This small part ends the travel of a sliding stage on a mask aligner. It sits on the free end of a 6 mm rod, and a carrier on the stage runs against it.

Take the rod's end shoulder as datum. Beyond it the rod has an M5 stud 7 mm long, with a thread relief in its first 1.6 mm. The part must seat on the shoulder, because that plane sets the 40 mm of travel. The carrier's end face is aluminium, with a 6.6 mm hole round the rod. The base lies 12 mm below the rod's axis.

A hand can push the stage against the part with 30 N. It stands in the open at the front of the machine, where sleeves and fingers pass. It comes off when the carrier is changed. Order quantity is 30 a year.

The part has to be wider than the hole in the carrier and must cover the rod's thread. A plain round cap does both.

- **Diameter, 9 mm.** With a 0.3 mm chamfer its face measures 8.4 mm and overlaps the 6.6 mm hole by 0.9 mm all round. That ring has 21 mm², so 30 N press the aluminium with 1.4 MPa. A cap as thin as the rod would slip into the hole and stop nothing.
- **Thread.** M5, 8.5 mm deep, is longer than the 7 mm stud. The cap therefore seats on the shoulder before the stud reaches the bottom.
- **Length, 13 mm.** The tap drill runs to 10.9 mm at its full width, which leaves a closed end of 2.1 mm, and 0.8 mm over the tip of the drill's cone. No thread sticks out to catch a sleeve, and there is enough length to grip.

It is turned and tapped from 303 stainless bar. Bare stainless has no coating to chip at each stop.

The model, in OpenSCAD:

```openscad
// Rod cap. It ends the stage's travel at the rod's free end; z = 0 is the face that seats on the rod's shoulder.

$fn = 96;

PITCH = 0.8;  // M5
ROD_STUD = 7;
eps = 0.01;

// A hole up from the base.
module drill(d, depth) {
    translate([0, 0, -eps])
        cylinder(d = d, h = depth + eps);
}

// Blind tapped hole: the core is drilled three pitches past the thread.
module tap(d, depth, pitch) {
    drill(d, depth);
    drill(d - pitch, depth + 3 * pitch);
}

// A round bar along z. Outer corners are chamfered.
module turned(d, end, edge = 0.3) {
    radius = d / 2;
    rotate_extrude()
        polygon([
            [0, 0],
            [radius - edge, 0],
            [radius, edge],
            [radius, end - edge],
            [radius - edge, end],
            [0, end]
        ]);
}

difference() {
    turned(9, 13);
    tap(5, ROD_STUD + 1.5, PITCH);
}
```
